In our prosthetic foot, two steel leaves end free, one at the toes and one at the heel. We need the piece that ties their tips together along the sole and spreads their load.

Measure x forward from the ankle's axis and z up from the ground. The toe leaf is 42 mm wide and 3 mm thick, split down the middle by a 3 mm slit. It ends level at x = 150, underside at z = 14. The heel leaf is 36 mm wide with 6 mm corners, 2.5 mm thick, and ends at x = -41, z = 20, sloping down 20 degrees to the rear. Rubber caps add 1.5 mm above and below each tip and 2.5 mm in front; the heel cap is 24 mm wide.

The foot's cover, a rubber shell lined with a 1 mm sock, leaves a floor at z = 5.5 under heel and ball, higher under the arch, and ends at x = 165. A ridge in the shell's heel snaps over the back of this piece: with the sock, its lower front edge lies at x = -48, z = 25.6, and its underside slopes as the heel leaf does. Each end takes 1100 N in turn, once a second, while toes and heel flex. The tips must go in without tools. We build 200 feet a year.

The piece has to bend at every step and still hold two tips that point different ways. I print it in PA12 from powder. The hoods over the tips are undercuts that would need slides in a mould, which 200 a year do not repay. It lies flat in the printer, so it bends along its layers and not across them.

Between the tips it is a strip 5 to 7 mm thick along its middle, about 47 mm wide at the waist and wider under the ball. The toe pocket is 42.8 mm wide and 6 mm high, under a 2.5 mm hood, and open to the rear so the capped toes slide in. At the heel a hook reaches 3.1 mm forward over the cap, enough to catch it once the strip is flexed past.

A 3 mm slit runs forward from x = 100, so each half follows its own half of the toe leaf. The nose fills the front of the cover's room.

CAD program (FreeCAD, mm):

```python
"""Base spring."""

import math
import FreeCAD as App
import Part
from FreeCAD import Vector

LOWER_DOME_Z = 146
FOOT_TILT = 6  # the leaves' mount leans back from upright by this angle
ADAPTER_BACK = -17
LEAF_W = 42
LEAF_TOP = 9.2
FORE_T = 7
TOE_T = 3
COUPLING_T, HEEL_T = 2.5, 2.5  # the heel leaf, and the coupling leaf that carries it from the ankle
STRIP_T = 1
ANKLE_BEND, BEND_R, TOE_BEND, TOE_R = 68, 54, 16, 66
FORE_RUNS = [57, (ANKLE_BEND, BEND_R), 97, (TOE_BEND, TOE_R), 12]
COUPLING_RUNS = [FORE_RUNS[0] + STRIP_T / math.sin(math.radians(ANKLE_BEND)), (ANKLE_BEND, BEND_R + FORE_T), 42]
HEEL_RUNS = [32, (-36, 60), 40]
SLIT_W = 3
CAP_T, CAP_NOSE, TOE_CAP_L, HEEL_CAP_L, HEEL_CAP_W = 1.5, 2.5, 12, 10, 24
BASE_TOP = [(-62, 11.5), (-35, 11), (-10, 11.5), (20, 13), (52, 12.5), (85, 11.5), (115, 12), (140, 16), (175, 22)]
BASE_PLAN = [(-55, -8), (-43, -22), (-15, -25), (35, -24), (80, -29), (120, -34), (148, -27), (162, -10), (165, 12), (156, 30), (120, 33), (80, 28), (35, 23), (-15, 25), (-43, 22), (-55, 8)]
HOOD_T, HEEL_CATCH, BASE_SLIT_FROM = 2.5, 3.1, 100
HOOK_TOP, HOOK_L, RIDGE_FROM = HEEL_T + CAP_T + HOOD_T + 1, 18, 5.5  # from the heel spring's tip; a ridge in the shell snaps over the hook's back
NOSE_FROM, BASE_H = 157, 40  # the nose fills the end of the shell's room
SHELL_ROWS = [
    (52, 102, -52, 89, -32, 33, 2.5, 2.5, 0.48, 1),
    (56, 96, -53, 76, -33, 34, 2.4, 2.4, 0.46, 2),
    (60, 90, -55, 60, -34, 35, 2.3, 2.4, 0.45, 4),
    (63, 86, -57, 42, -35, 36, 2.2, 2.4, 0.45, 5),
    (66, 83, -59, 24, -34, 36, 2.2, 2.5, 0.44, 6),
    (69, 80, -51, 8, -33, 36, 2.2, 2.7, 0.42, 7),
    (72, 77, -33, -1, -33, 36, 2.2, 3, 0.4, 8),
    (75, 74, -10, 1, -33, 35, 2.2, 3.3, 0.35, 9),
    (79, 71, 20, 5, -35, 35, 2.2, 3.5, 0.3, 10),
    (86, 66, 52, 4, -39, 37, 2.2, 3.6, 0.28, 11),
    (98, 59, 85, 0, -45, 41, 2.2, 3.8, 0.28, 12),
    (118, 49, 115, -1, -46, 45, 2.3, 3.6, 0.34, 14),
    (140, 39, 140, 2, -41, 43, 2.6, 3.4, 0.44, 13),
    (158, 32, 158, 5, -31, 40, 2.8, 3.2, 0.48, 12),
    (173, 28, 173, 10, -18, 35, 2.6, 2.8, 0.5, 13),
    (183, 23, 183, 16, -4, 26, 2.4, 2.4, 0.5, 12),
]
SHELL_WALL = 2
SOLE_T = 4.5
TREAD = [(-56, 17), (-39, SOLE_T, 20), (124, SOLE_T, 60), (170, 10)]  # the room's floor over heel, ball and toe caps
ROOM_TOP, ROOM_END = (54.5, 98.3, -52.3, 85, -32, 33, 2.5, 2.5, 0.48, 1), (167, 29.5, 167, 8, -24, 37, 2.7, 3, 0.5, 12)  # the outside at both ends of the room
SOCK_T = 1
SOCK_TOP = [(1, 101, -31, 101, -25.5, 25.5, 6, 6, 0.5, 0), (16, 94, -37, 92, -26, 26, 4, 3.2, 0.5, 0), (25, 85, -44, 77, -28, 28, 3.2, 2.7, 0.5, 0),
            (33, 77, -53, 60, -32, 33, 2.9, 2.4, 0.55, 2), (38, 72, -56, 42, -33, 34, 2.7, 2.4, 0.56, 4), (42, 68, -57, 24, -33, 35, 2.4, 2.5, 0.54, 5)]  # gathered round the springs
SOCK_SAG = 0.2  # the share of the room's height that the sock leaves empty under the instep


def outline(points, y=0):
    """The face parallel to XZ that an outline encloses; a point (x, z, r) is a corner rounded by r."""
    corners = [Vector(p[0], y, p[1]) for p in points]
    path = []
    for k, p in enumerate(points):
        at = corners[k]
        if len(p) > 2:
            r = p[2]
            before = (at - corners[k - 1]).normalize()
            after = (corners[(k + 1) % len(points)] - at).normalize()
            turn = before.getAngle(after)
            reach = r * math.tan(turn / 2)
            middle = at + (after - before).normalize() * (r / math.cos(turn / 2) - r)
            path.append((at - before * reach, middle, at + after * reach))
        else:
            path.append((at,))
    edges = []
    for previous, corner in zip(path[-1:] + path, path):
        edges.append(Part.LineSegment(previous[-1], corner[0]).toShape())
        if len(corner) > 1:
            edges.append(Part.Arc(*corner).toShape())
    return Part.Face(Part.Wire(edges))


def slab(points, half, place=None, y=0):
    """An outline made solid, half to each side of y, in the frame of place."""
    solid = outline(points, y - half).extrude(Vector(0, 2 * half, 0))
    if place is not None:
        solid.Placement = place
    return solid


def signed(value, power):
    return math.copysign(abs(value) ** power, value)


def spline(points, start, end):
    """A smooth edge through points at even parameters, with the given derivatives at its ends."""
    last = len(points) - 1
    shares, slopes = [0], [start]
    for k in range(1, last):
        shares.append(1 / (4 - shares[-1]))
        slopes.append(((points[k + 1] - points[k - 1]) * 3 - slopes[-1]) * shares[-1])
    slopes.append(end)
    for k in range(last - 1, 0, -1):
        slopes[k] = slopes[k] - slopes[k + 1] * shares[k]
    poles = [points[0], points[0] + start * (1 / 3)]
    for k in range(1, last):
        poles.append(points[k] * 2 - points[k + 1] + (slopes[k] * 2 + slopes[k + 1]) * (1 / 3))
    poles += [points[last] - end * (1 / 3), points[last]]
    curve = Part.BSplineCurve()
    curve.buildFromPolesMultsKnots(poles, [4] + [1] * (last - 1) + [4], [float(k) for k in range(last + 1)], False, 3)
    return curve.toShape()


def oval(top, bottom, y0, y1, n_top, n_bottom, widest, crest, count=28):
    """A closed smooth section in the plane that stands square to XZ through top and bottom (x, z)."""
    y, half, fine = (y0 + y1) / 2, (y1 - y0) / 2, []
    for k in range(361):
        t = math.radians(k)
        n = n_top if math.sin(t) > 0 else n_bottom
        rise = signed(round(math.sin(t), 12), 2 / n)
        f = widest + rise * (1 - widest if rise > 0 else widest)
        fine.append(Vector(bottom[0] + (top[0] - bottom[0]) * f,
                           y + (crest - y) * max(rise, 0) ** 2 + half * signed(round(math.cos(t), 12), 2 / n),
                           bottom[1] + (top[1] - bottom[1]) * f))
    points = []
    for quarter in range(4):
        part = fine[quarter * 90:quarter * 90 + 91]
        run = [0]
        for a, b in zip(part, part[1:]):
            run.append(run[-1] + (b - a).Length)
        for k in range(count // 4):
            s = run[-1] * k / (count // 4)
            i = max(j for j in range(90) if run[j] <= s)
            points.append(part[i] + (part[i + 1] - part[i]) * ((s - run[i]) / (run[i + 1] - run[i])))
    up = Vector(top[0] - bottom[0], 0, top[1] - bottom[1]).normalize()
    points = points + points[:2]
    ways = {}
    for k, way in ((0, up), (count // 2, up * -1), (3 * count // 4, Vector(0, 1, 0)), (count, up)):
        ways[k] = way * ((points[k + 1] - points[(k - 1) % count]).Length / 2)
    stops = list(ways)
    return Part.Wire([spline(points[a:b + 1], ways[a], ways[b]) for a, b in zip(stops, stops[1:])])


def even(rows, count):
    """Rows at even steps, on curves that pass through the given ones and never overshoot them."""
    steps = [max(math.dist(a[0:2], b[0:2]), math.dist(a[2:4], b[2:4]), abs(a[4] - b[4]), abs(a[5] - b[5])) for a, b in zip(rows, rows[1:])]
    rates = [[(v - u) / h for u, v in zip(a, b)] for a, b, h in zip(rows, rows[1:], steps)]
    slopes = [rates[0], *([2 * p * q / (p + q) if p * q > 0 else 0 for p, q in zip(a, b)] for a, b in zip(rates, rates[1:])), rates[-1]]
    out = []
    for i in range(count):
        s, k = i * sum(steps) / (count - 1), 0
        while k < len(steps) - 1 and s > steps[k]:
            s, k = s - steps[k], k + 1
        t, h = s / steps[k], steps[k]
        out.append([(1 + 2 * t) * (1 - t) ** 2 * a + t * (1 - t) ** 2 * h * p + t * t * (3 - 2 * t) * b + t * t * (t - 1) * h * q for a, b, p, q in zip(rows[k], rows[k + 1], slopes[k], slopes[k + 1])])
    return out


def sections(rows, wall=0):
    """The wires of a loft through rows; with wall, those of the room that lies so far inside."""
    out = []
    for k, r in enumerate(rows):
        a, b = rows[max(k - 1, 0)], rows[min(k + 1, len(rows) - 1)]
        top, bottom = [Vector(b[i] - a[i], b[i + 1] - a[i + 1], 0).normalize() * wall for i in (0, 2)]
        out.append(oval((r[0] + top.y, r[1] - top.x), (r[2] - bottom.y, r[3] + bottom.x), r[4] + wall, r[5] - wall, *r[6:]))
    return out


ROOM_ROWS = even([ROOM_TOP, *[(*r[:3], max(r[3], 0), *r[4:]) for r in SHELL_ROWS[1:-2]], ROOM_END], 28)


def sagged(row, share):
    """A row with its instep point let down by a share of its height."""
    return (row[0] + (row[2] - row[0]) * share, row[1] + (row[3] - row[1]) * share, *row[2:8], row[8] / (1 - share), row[9])


SOCK_ROWS = even([*SOCK_TOP, sagged(ROOM_ROWS[7], SOCK_SAG)], 9) + [sagged(row, SOCK_SAG * min(max(24 - k, 0) / 8, 1)) for k, row in enumerate(ROOM_ROWS) if k > 7]


def pos(x, y, z):
    return App.Placement(Vector(x, y, z), App.Rotation())


def rot(axis, angle):
    return App.Placement(Vector(0, 0, 0), App.Rotation(axis, angle))


AXIS_Y, AXIS_Z = Vector(0, 1, 0), Vector(0, 0, 1)


def leaf_frames(t, runs):
    """The place of each straight of a leaf: on the underside at its start, x along it."""
    frames = [App.Placement()]
    for length, (angle, r) in zip(runs[0::2], runs[1::2]):
        centre = r + t if angle > 0 else -r
        frames.append(frames[-1] * pos(length, 0, centre) * rot(AXIS_Y, -angle) * pos(0, 0, -centre))
    return frames


FORE_FRAMES, COUPLING_FRAMES, HEEL_FRAMES = leaf_frames(FORE_T, FORE_RUNS), leaf_frames(COUPLING_T, COUPLING_RUNS), leaf_frames(HEEL_T, HEEL_RUNS)
ANKLE = pos(0, 0, LOWER_DOME_Z) * rot(AXIS_Y, -FOOT_TILT)
FORE = ANKLE * pos(ADAPTER_BACK - FORE_T, 0, LEAF_TOP) * rot(AXIS_Y, 90)
COUPLING = FORE * pos(0, 0, -COUPLING_T)
RUN = COUPLING * COUPLING_FRAMES[-1]
HEEL_ON_RUN = pos(COUPLING_RUNS[-1], 0, -HEEL_T) * rot(AXIS_Z, 180)
HEEL = RUN * HEEL_ON_RUN
TOE_TIP = FORE * FORE_FRAMES[-1] * pos(FORE_RUNS[-1], 0, 0)
HEEL_TIP = HEEL * HEEL_FRAMES[-1] * pos(HEEL_RUNS[-1], 0, 0)


def heel_ridge(extra=0):
    """The ridge in the shell's heel: a ramp from above, and a flat underside."""
    x, z = RIDGE_FROM - extra, HOOK_TOP + SOCK_T - extra
    return slab([(x, z), (x + 2 * HOOK_L, z), (x + 2 * HOOK_L, z + 2 * HOOK_L), (x, z + 2 * HOOK_L)], 2 * LEAF_W, HEEL_TIP)


def tread(extra=0):
    """What the sole fills of the room."""
    return slab([*TREAD, (TREAD[-1][0], -SOLE_T), (TREAD[0][0], -SOLE_T)], 2 * LEAF_W, pos(extra / 3, 0, extra))


def sock_room():
    room = Part.makeLoft(sections(SOCK_ROWS, SHELL_WALL + SOCK_T), True, False, False, 8)
    room = room.cut(heel_ridge(SOCK_T)).cut(tread(SOCK_T))
    return room.cut(Part.makeBox(50, 200, 200, Vector(ROOM_END[0] - 2 * SOCK_T, -100, -50)))


toe_top, heel_top, back = TOE_T + CAP_T, HEEL_T + CAP_T, CAP_NOSE + HOOD_T

top_curve = Part.BSplineCurve()
top_curve.interpolate([Vector(x, -LEAF_W, z) for x, z in BASE_TOP])
sides = Part.makePolygon([Vector(x, -LEAF_W, z) for x, z in (BASE_TOP[-1], (BASE_TOP[-1][0], -1), (BASE_TOP[0][0], -1), BASE_TOP[0])])
base = Part.Face(Part.Wire([top_curve.toShape()] + sides.Edges)).extrude(Vector(0, 2 * LEAF_W, 0))

base = base.fuse(slab([(-TOE_CAP_L - 6, -8), (back + 6, -8), (back + 1, toe_top + HOOD_T, 4), (-TOE_CAP_L + 2, toe_top + HOOD_T, 2)], LEAF_W / 2 + HOOD_T, TOE_TIP))
base = base.fuse(slab([(-HEEL_CAP_L - 8, -16), (HOOK_L, -10), (HOOK_L, HOOK_TOP), (CAP_NOSE, HOOK_TOP), (CAP_NOSE - HEEL_CATCH, heel_top + 1),
                       (CAP_NOSE - HEEL_CATCH, heel_top), (CAP_NOSE, heel_top), (CAP_NOSE, -CAP_T), (-HEEL_CAP_L, -CAP_T)], HEEL_CAP_W / 2 + HOOD_T, HEEL_TIP))
base = base.fuse(slab([(NOSE_FROM, 0), (BASE_TOP[-1][0], 0), (BASE_TOP[-1][0], BASE_H), (NOSE_FROM, BASE_H)], LEAF_W))
for side in (-1, 1):
    base = base.fuse(slab([(-HEEL_CAP_L, -CAP_T - 1), (back, -CAP_T - 1), (back, heel_top), (0.3, heel_top), (0.3, -0.3), (-HEEL_CAP_L, -0.3)],
                          HOOD_T / 2 - 0.1, HEEL_TIP, side * (HEEL_CAP_W / 2 + HOOD_T / 2 + 0.1)))
base = base.removeSplitter()
base = base.cut(slab([(-3 * TOE_CAP_L, -CAP_T), (CAP_NOSE, -CAP_T), (CAP_NOSE, toe_top), (-3 * TOE_CAP_L, toe_top)], LEAF_W / 2 + 0.4, TOE_TIP))

plan_curve = Part.BSplineCurve()
plan_curve.interpolate(Points=[Vector(x, y, -1) for x, y in BASE_PLAN], PeriodicFlag=True)
plan = Part.Face(Part.Wire([plan_curve.toShape()])).extrude(Vector(0, 0, BASE_H))
slit = Part.makeBox(BASE_SLIT_FROM, SLIT_W, BASE_H + 2, Vector(BASE_SLIT_FROM, -SLIT_W / 2, -2))
slit = slit.fuse(Part.makeCylinder(SLIT_W / 2, BASE_H + 2, Vector(BASE_SLIT_FROM, 0, -2))).removeSplitter()
base = base.common(plan.cut(slit))
base = base.common(sock_room())

result = base.removeSplitter()
Part.show(result)
```
